The left hand of a guide robot is a dark metal palm, open at the back. Close it with a light-coloured cover that looks like the back of a hand.

Datum: the wrist's centre; x toward the back of the hand, y toward the little finger, z up the arm.
- The palm's rim lies at x = 7 from z = −37 to −92. It then slopes down to x = −8 at z = −108 and stays there to the knuckles' end at z = −127.5. Inside this lower rim the palm still stands up to x = 7, and to 9.5 at the knuckles; its sides there lie 2 mm within the hand's outline.
- M2.5 screws come from the palm's side at (y, z) = (29, −57) and (−9, −59), where the palm's face is at x = 7.
- Finger actuators inside reach x = 11.
- Two hinge pins cross the hand at (x, z) = (2, −120) and (6, −124). Their ends, at y = ±39, should not show.
- The hand is 83 mm wide at the knuckles, about 72 at z = −45 and 66 at z = −37, where the cover ends. Its back lies at x = 14.5, 19 and 19 there.

Visitors shake this hand. 1,000 a year.

A handshake asks for a smooth shell without screw heads. I mould it in PC-ABS, 1.8 mm thick, and paint it.

The shell comes off its mould straight toward the back of the hand. Its flanks lean inward for that, and the edges of the back are well rounded. Over the actuators about 3 mm of air remain.

Along the rim the cover is a shallow lid. At the knuckles it follows the slope and wraps round both sides, down to x = −7.6, which hides the ends of both hinge pins. A 0.4 mm seam is left to the palm there.

Two moulded tubes stand on the palm's face and hold M2.5 inserts. The screws reach them from the palm's side, so no screw breaks the visible surface. But where the tubes meet the shell their walls are 1.8 mm thick, as thick as the shell itself, and on a plain shell would draw two sink marks into the painted back. The usual limit is 60%, or 1.1 mm, which is thin round a melted-in insert. So each tube's hole runs 0.5 mm into the shell, and a groove 0.5 mm deep and 0.8 mm wide goes round its root. That leaves 1.3 mm of shell there. On the flat of the back the thickest spot at the root is then 1.3 + 1.8² / (4 × 1.3) = 1.9 mm instead of 2.25 mm, no more than a 1.1 mm tube would give on the full shell. The tube at y = 29 meets the rounded edge aslant and keeps about 2.2 mm, down from 2.5 mm, on a curve, where a slight dip shows least.

The model, in FreeCAD:

```python
"""Hand back left."""

import math

import FreeCAD as App
import Part
from FreeCAD import Vector

X = Vector(1, 0, 0)
DRAFT = 0.02  # growth of a moulded boss's diameter along it
SEAM = 0.4
INSERT_LENGTH = {2.5: 4, 3: 5, 4: 6}
PALM_Z = -31
HAND_SCREWS, PALM_PARTING, PALM_BACK, HAND_WALL = [(29, -57), (-9, -59)], -8, 7, 1.8  # the screws hold the white back from the palm's side
SINK_RELIEF = (8.7, 0.5)  # outer diameter of the groove round an insert tube's root, and how deep groove and hole run into the shell
HAND_BACK_RIM = PALM_PARTING + SEAM
HAND_BACK_EDGE = [(30, -36), (PALM_BACK, -37), (PALM_BACK, -92), (PALM_PARTING, -108), (PALM_PARTING, -140), (30, -140)]
PALM_ROWS = [(-127.5, -14, 14.5, -41.5, 41.5, 7), (-100, -16, 16, -41.5, 41.5, 9), (-65, -17.5, 18, -40, 40, 13), (-45, -19, 19, -37, 35.5, 16), (PALM_Z, -19, 19, -31, 29, 17)]  # z, x and y from and to, radius of the back's edges


def outline(z, *points):
    """A closed wire at height z, of corners (x, y, radius of the corner)."""
    tips, runs = [Vector(x, y, z) for x, y, _ in points], []
    for k, (_, _, radius) in enumerate(points):
        here = tips[k]
        a = (tips[k - 1] - here).normalize()
        b = (tips[(k + 1) % len(tips)] - here).normalize()
        half = math.acos(max(-1, min(1, a.dot(b)))) / 2
        reach = radius / math.tan(half)
        middle = here + (a + b).normalize() * (radius / math.sin(half) - radius)
        runs.append((here + a * reach, middle, here + b * reach))
    edges = []
    for run, following in zip(runs, runs[1:] + runs[:1]):
        edges.append(Part.Arc(*run).toShape())
        edges.append(Part.LineSegment(run[-1], following[0]).toShape())
    return Part.Wire(edges)


def peg(point, way, d, length, end_d):
    return Part.makeCone(d / 2, end_d / 2, length, point, way)


def even(rows, count):
    """Rows at even steps, on curves that pass through the given ones and never overshoot them."""
    steps = [math.hypot(b[0] - a[0], max(abs(v - u) for u, v in zip(a[1:5], b[1:5]))) for a, b in zip(rows, rows[1:])]
    rates = [[(v - u) / h for u, v in zip(a, b)] for a, b, h in zip(rows, rows[1:], steps)]
    slopes = [rates[0], *([2 * p * q / (p + q) if p * q > 0 else 0 for p, q in zip(a, b)] for a, b in zip(rates, rates[1:])), rates[-1]]
    out = []
    for i in range(count):
        s, k = i * sum(steps) / (count - 1), 0
        while k < len(steps) - 1 and s > steps[k]:
            s, k = s - steps[k], k + 1
        t, h = s / steps[k], steps[k]
        out.append([(1 + 2 * t) * (1 - t) ** 2 * a + t * (1 - t) ** 2 * h * p + t * t * (3 - 2 * t) * b + t * t * (t - 1) * h * q for a, b, p, q in zip(rows[k], rows[k + 1], slopes[k], slopes[k + 1])])
    return out


def insert_boss(foot, way, m=3, length=88):
    """A moulded tube from the wall to foot, for an insert"""
    d, hole = 1.5 * m + 3, m + 1 + DRAFT * INSERT_LENGTH[m] / 3
    return peg(foot, way, d, length, d + DRAFT * length).cut(peg(foot, way, hole, length, hole - DRAFT * length))


def palm_skin(wall=0):
    """Widest near the palm's side; from there its flanks lean in toward the back."""
    wires = []
    for z, x0, x1, y0, y1, radius in even(PALM_ROWS, 7):
        x0, x1, y0, y1, edge, lean = x0 + wall, x1 - wall, y0 + wall, y1 - wall, PALM_PARTING - x0 - wall, (x1 - x0) * DRAFT
        wires.append(outline(z - wall / 10, (x0, y0, edge), (x1, y0 + lean, radius - wall), (x1, y1 - lean, radius - wall), (x0, y1, edge)))
    return Part.makeLoft(wires, True, False, False, 8)


def make_hand_back():
    """The white back. It covers the knuckles, and wraps round both edges there, over the ends of the pins."""
    feet, (d, depth) = [Vector(PALM_BACK, y, z) for y, z in HAND_SCREWS], SINK_RELIEF
    relief_skin = palm_skin(HAND_WALL - depth)
    reliefs = [peg(p, X, d, 20, d - DRAFT * 20).common(relief_skin) for p in feet]  # thin the shell at the tubes' roots, against sink marks
    room = palm_skin(HAND_WALL)
    for relief in reliefs:
        room = room.fuse(relief)
    for p in feet:
        room = room.cut(insert_boss(p, X, 2.5, 20))

    (_, end), *edge, (_, tip) = [(max(x, HAND_BACK_RIM), z) for x, z in HAND_BACK_EDGE]
    corners = [(76, end + 2), *edge, (HAND_BACK_RIM, tip - 50), (-80, tip - 50), (-80, 20), (80, 20)]
    points = [Vector(x, -100, z) for x, z in corners]
    beyond = Part.Face(Part.makePolygon(points + points[:1])).extrude(Vector(0, 200, 0))
    return palm_skin().cut(beyond).cut(room)


result = make_hand_back()
Part.show(result)
```
